The lower edge of a router's bellows needs a guide along the whole 1970 mm beam, to keep it from swinging forward and to catch dust. Under the beam are four downward-facing M6 threads in one line, at 300 and 838 mm to either side of the middle. From that line and the face around the threads, the bellows' front is 58 mm forward and its lower edge 3 mm up. The machine's carriage passes over the guide 19 mm above that face, and workpieces pass 46 mm below it. The columns' flanges lie right under that face, from 17 mm behind the line of threads. Over the last 30 mm at each end of the beam, a cover's wall stands 66 mm in front of the line, and an inner cover ends 6 mm below the face. Hands reach the edges during cleaning, and 200 are needed each year.

Folded sheet gives a floor and a front lip in one piece. I use 3 mm DC01, laser-cut, bent once and powder coated.

The floor lies against the threaded faces, 3 mm under the bellows. The lip's inner face stands 3 mm in front of the cloth and rises 14 mm above the floor. It overlaps the lower edge by 11 mm and still passes 5 mm under the carriage.

The lip also stiffens the tray. Between the middle screws, 600 mm apart, a flat strip would sag about 0.8 mm under its own weight; with the lip it is about 0.05 mm.

Below the mounting face there is only the 3 mm sheet and the screw heads, well clear of the work. Four 6.6 mm holes take the M6 screws. The cut edges are broken by 0.3 mm for the hands that wipe it.

CAD program (build123d, mm):

```python
"""Bellows tray. x runs along the beam from its middle, y backward from the line of threads; z = 0 is the floor's underside, 3 below the threaded faces."""

import math
from build123d import *

SHEET, BEND_R, HEAVY_SHEET = 2, 2, 3
EDGE_BREAK = 0.3  # on the cut edges that a hand meets
CLEAR = {3: 3.4, 4: 4.5, 5: 5.5, 6: 6.6, 8: 9, 10: 11, 12: 13.5}
COLUMN_X = 838
BEAM_L = 1970
BELLOWS_Y = 1290
TRAY_SCREW_Y, TRAY_LUGS = 1348, (-300, 300)
EAST, WEST, BACK, FRONT, UP, DOWN = (Vector(v) for v in ((1, 0, 0), (-1, 0, 0), (0, 1, 0), (0, -1, 0), (0, 0, 1), (0, 0, -1)))


def rod(points, way, d, length, mode=Mode.ADD):
    """Cylinders that start at the points and run along way."""
    with Locations(*[Plane(p, z_dir=way).location for p in points]):
        Cylinder(d / 2, length, align=(Align.CENTER, Align.CENTER, Align.MIN), mode=mode)


def drill(points, way, d, depth):
    rod(points, way, d, depth, Mode.SUBTRACT)


def rounded_corner(before, corner, after, r):
    """Start, middle and end of the arc that rounds a corner, and the directions in and out."""
    a, b = (corner - before).normalized(), (after - corner).normalized()
    half = math.radians(a.get_angle(b)) / 2
    middle = corner + (b - a).normalized() * r * (1 / math.cos(half) - 1)
    return corner - a * r * math.tan(half), middle, corner + b * r * math.tan(half), a, b


def folded(plane, corners, width, t=SHEET, r=BEND_R):
    """Sheet bent to a line of corners, with the metal on the line's left; r is the inside radius."""
    points = [Vector(*c) for c in corners]
    left = lambda way: Vector(-way.Y, way.X).normalized() * t
    near, far = points[0], points[0] + left(points[1] - points[0])
    with BuildSketch(plane) as section:
        with BuildLine():
            Line(near, far)
            for before, corner, after in zip(points, points[1:], points[2:]):
                outside = (corner - before).cross(after - corner).Z > 0
                start, middle, end, a, b = rounded_corner(before, corner, after, r + t * outside)
                Line(near, start)
                Line(far, start + left(a))
                ThreePointArc(start, middle, end)
                ThreePointArc(start + left(a), middle + left(a + b), end + left(b))
                near, far = end, end + left(b)
            Polyline(near, points[-1], points[-1] + left(points[-1] - points[-2]), far)
        make_face()
    extrude(section.sketch, width, dir=plane.z_dir)


def break_edges(sheet, size, where=lambda middle: True):
    """Chamfers both sides of a sheet's cut outline, running on round its bends; a size of 0 leaves it as the laser cuts it."""
    def is_sharp(edge):
        a, b = (face.normal_at(edge @ 0.5) for face in sheet.faces() if edge in face.edges())
        return a.get_angle(b) > 45

    if size:
        chamfer([edge for edge in sheet.edges().filter_by(GeomType.LINE) if edge.length > 2 * HEAVY_SHEET and where(edge @ 0.5) and is_sharp(edge)], size)


edge = EDGE_BREAK

lip = BELLOWS_Y - 6 - TRAY_SCREW_Y
with BuildPart() as tray:
    folded(Plane.YZ.offset(-BEAM_L / 2), [(lip, 17), (lip, 0), (14, 0)], BEAM_L, HEAVY_SHEET, HEAVY_SHEET)
    break_edges(tray, edge)
    drill([(x, 0, 0) for x in (-COLUMN_X, *TRAY_LUGS, COLUMN_X)], UP, CLEAR[6], HEAVY_SHEET)

result = tray.part
```
